Design the block that swings in the fork of a robot's wrist, ±130°, and carries the tool's drive. Everything is measured from the wrist centre.

- Far side: the bend reducer's output, 44 mm across, its face 24 mm out, six M5 on a 27 mm circle, a 4 mm dowel on 34. The reducer's 62 mm body reaches in to 33.
- Near side: a bearing journal seats 39 mm out, with a 37 mm spigot, a 53 mm collar and four M3 on 43.5.
- Front: the flange reducer seats 52 mm ahead, spigot 62 × 17, eight M4 on 71, a 4 mm dowel. A 44 mm boss on it reaches back to 27.
- In the middle two mitre gears, 21.4 mm across, meet at right angles.
- The fork's cheeks are 41.5 mm either side, its root 73 behind. A 4 mm zero pin enters from the near side, 43 ahead.

Peak bend torque is 53 N m. Oil mist outside, grease inside. 120 a year.

Three bores must meet at the wrist centre, two in line and one square to them, or the mitre gears run badly. So this is milled from solid 6061: the flange reducer's end first, then each side with half of the round back. It is light, and its weight hangs at the far end of the arm.

It is 80 mm wide, which leaves 1.5 mm to each cheek. The back is rounded to 40 mm about the bend axis. Of the block itself, the front's upper and lower edges come nearest to the fork's root: at 130° they lie 64.1 mm behind the axis, and clear it by 9 mm. The flange reducer, the ring that clamps it and the tool flange swing with them and reach 70 mm behind the axis, which leaves 3 mm.

A 7 mm web takes the bend reducer's output. Its six M5 are put in from the near side, through the 37 mm bore that later centres the journal; their heads reach 35.5 mm across. At 53 N m they must hold 3.9 kN by friction, and six M5 at about 6.5 kN give 5.9 at 0.15.

From the front, the 62 mm seat steps to 46 mm for the reducer's boss and to 24 mm for the gear, which clears it by 1.3 mm all round.

The model, in FreeCAD:

```python
"""Wrist body."""

import FreeCAD as App
import Part
from FreeCAD import Vector
import math

BEND_REDUCER = dict(body=62, body_top=18, out=44, out_top=27, out_pcd=27, out_screws=6, out_screw=5, pin=4)  # its flange lies on the input side
FLANGE_REDUCER = dict(pcd=71, screws=8, screw=4, spigot=62, spigot_length=17, out=44, pin=4, pin_angle=90)  # its output is drilled to order, inside the tool flange's recess
OUTPUT_PIN_PCD = 34  # of the dowel, where the screws' circle has no room for it
LEAD_IN = 0.5
ZERO_PIN = 4
BEND_ZERO_X = 43
BEND_SEAT_Y, FLANGE_SEAT_X, BODY_HALF, BODY_CORNER, BODY_WEB, GEAR_BORE, MITRE_WAY = 51, 52, 40, 26, 7, 37, 24
TRUNNION_BEARING = (50, 65, 7)
TRUNNION_Y = (-22, -39, -55)
TRUNNION_PCD = 43.5
PITCH = {3: 0.5, 4: 0.7, 5: 0.8, 6: 1, 8: 1.25, 10: 1.5, 12: 1.75, 16: 2, 25: 1.5, 32: 1.5}
CLEAR = {3: 3.4, 4: 4.5, 5: 5.5, 6: 6.6, 8: 9, 10: 11, 12: 13.5, 16: 17.5}
POINT = math.tan(math.radians(20))  # a 140 degree drill's point, for each mm of radius
RIGHT = Vector(1, 0, 0)
BACK = Vector(0, 1, 0)
FRONT = Vector(0, -1, 0)


def facing(x, y, z, way):
    """A place whose z axis looks along way."""
    across = BACK if way.x else RIGHT
    return App.Placement(Vector(x, y, z), App.Rotation(across, way.cross(across), way, "ZXY"))


def shifted(place, x, y, z):
    return place * App.Placement(Vector(x, y, z), App.Rotation())


def polar(radius, angle):
    return radius * math.cos(math.radians(angle)), radius * math.sin(math.radians(angle))


def ring(place, pcd, count, start=0):
    return [shifted(place, *polar(pcd / 2, start + 360 * k / count), 0) for k in range(count)]


def turned(*profile):
    """A solid of revolution about z, from (radius, z) corners."""
    points = [Vector(r, 0, z) for r, z in profile]
    face = Part.Face(Part.makePolygon(points + points[:1]))
    return face.revolve(Vector(0, 0, 0), Vector(0, 0, 1), 360)


def remove(body, tool, places):
    return body.cut([tool.transformed(place.toMatrix()) for place in places])


def drilled(body, places, d, depth):
    return remove(body, Part.makeCylinder(d / 2, depth, Vector(0, 0, -depth)), places)


def tapped(body, places, d, depth):
    """Threads stand at their major diameter; under a blind one the tap drill runs on for two pitches."""
    pitch = PITCH[d]
    core, floor = round(d - pitch + 0.01, 1) / 2, -depth - 2 * pitch
    return remove(body, turned((0, 0), (d / 2, 0), (d / 2, -depth), (core, -depth), (core, floor), (0, floor - POINT * core)), places)


def reamed(body, places, d, depth):
    """A blind H7 dowel hole."""
    return remove(body, turned((0, 0), (d / 2, 0), (d / 2, -depth), (d / 2 - 0.1, -depth), (d / 2 - 0.1, -depth - 1), (0, -depth - 1 - POINT * (d / 2 - 0.1))), places)


def dowelled(body, place, d):
    """The H7 hole for one half of a dowel that is twice as long as thick."""
    return reamed(body, [place], d, d + 0.5)


def bored(body, place, d, depth):
    """An H7 seat with its lead-in."""
    return remove(body, turned((0, 0), (d / 2 + LEAD_IN, 0), (d / 2, -LEAD_IN), (d / 2, -depth), (0, -depth)), [place])


def case_holes(place, reducer):
    return ring(place, reducer["pcd"], reducer["screws"], 180 / reducer["screws"])


def output_holes(place, reducer):
    return ring(place, reducer["out_pcd"], reducer["out_screws"], 180 / reducer["out_screws"])


BEND_SEAT = facing(0, BEND_SEAT_Y, 0, BACK)
FLANGE_SEAT = facing(FLANGE_SEAT_X, 0, 0, RIGHT)
TRUNNION_SEAT = facing(0, TRUNNION_Y[1], 0, FRONT)
BEND_OUTPUT_Y = BEND_SEAT_Y - BEND_REDUCER["out_top"]


def make_wrist_body():
    """Swings in the fork, and holds the mitre gears and the flange reducer. Origin: the wrist centre. x looks ahead, to the flange reducer, and y to the far side; FRONT looks to the near side."""
    far = facing(0, BODY_HALF, 0, BACK)

    top, bottom = Vector(0, -BODY_HALF, BODY_HALF), Vector(0, -BODY_HALF, -BODY_HALF)
    nose = Part.Arc(top, Vector(-BODY_HALF, -BODY_HALF, 0), bottom).toShape()
    sides = Part.makePolygon([
        bottom,
        Vector(FLANGE_SEAT_X, -BODY_HALF, -BODY_HALF),
        Vector(FLANGE_SEAT_X, -BODY_HALF, BODY_HALF),
        top,
    ])
    wrist = Part.Face(Part.Wire([nose] + sides.Edges)).extrude(Vector(0, 2 * BODY_HALF, 0))

    width = 2 * BODY_HALF + 2
    envelope = Part.makeBox(2 * FLANGE_SEAT_X, width, width, Vector(-FLANGE_SEAT_X, -width / 2, -width / 2))
    envelope = envelope.makeFillet(BODY_CORNER, [e for e in envelope.Edges if e.BoundBox.XLength > FLANGE_SEAT_X])
    wrist = wrist.common(envelope)

    wrist = bored(wrist, FLANGE_SEAT, FLANGE_REDUCER["spigot"], FLANGE_REDUCER["spigot_length"] + 0.5)
    wrist = drilled(wrist, [FLANGE_SEAT], FLANGE_REDUCER["out"] + 2, FLANGE_REDUCER["spigot_length"] + 9)
    wrist = drilled(wrist, [FLANGE_SEAT], MITRE_WAY, FLANGE_SEAT_X)
    wrist = tapped(wrist, case_holes(FLANGE_SEAT, FLANGE_REDUCER), FLANGE_REDUCER["screw"], 11)
    wrist = drilled(wrist, [far], BEND_REDUCER["body"] + 2, BODY_HALF - BEND_SEAT_Y + BEND_REDUCER["body_top"] + 1)
    wrist = bored(wrist, shifted(far, 0, 0, BEND_SEAT_Y - BEND_REDUCER["body_top"] - 1 - BODY_HALF), BEND_REDUCER["out"], BEND_REDUCER["out_top"] - BEND_REDUCER["body_top"] - 1)
    wrist = drilled(wrist, output_holes(facing(0, BEND_OUTPUT_Y, 0, BACK), BEND_REDUCER), CLEAR[BEND_REDUCER["out_screw"]], BODY_WEB)
    wrist = drilled(wrist, [facing(0, -BODY_HALF, 0, FRONT)], TRUNNION_BEARING[0] + 5, BODY_HALF + TRUNNION_Y[1])
    wrist = bored(wrist, TRUNNION_SEAT, GEAR_BORE, BEND_OUTPUT_Y - BODY_WEB - TRUNNION_Y[1])
    wrist = tapped(wrist, ring(TRUNNION_SEAT, TRUNNION_PCD, 4, 45), 3, 10)
    wrist = dowelled(wrist, shifted(FLANGE_SEAT, *polar(FLANGE_REDUCER["pcd"] / 2, FLANGE_REDUCER["pin_angle"]), 0), FLANGE_REDUCER["pin"])
    wrist = dowelled(wrist, shifted(BEND_SEAT, OUTPUT_PIN_PCD / 2, 0, -BEND_REDUCER["out_top"]), BEND_REDUCER["pin"])
    wrist = dowelled(wrist, facing(BEND_ZERO_X, -BODY_HALF, 0, FRONT), ZERO_PIN)
    return wrist.removeSplitter()


result = make_wrist_body()
Part.show(result)
```
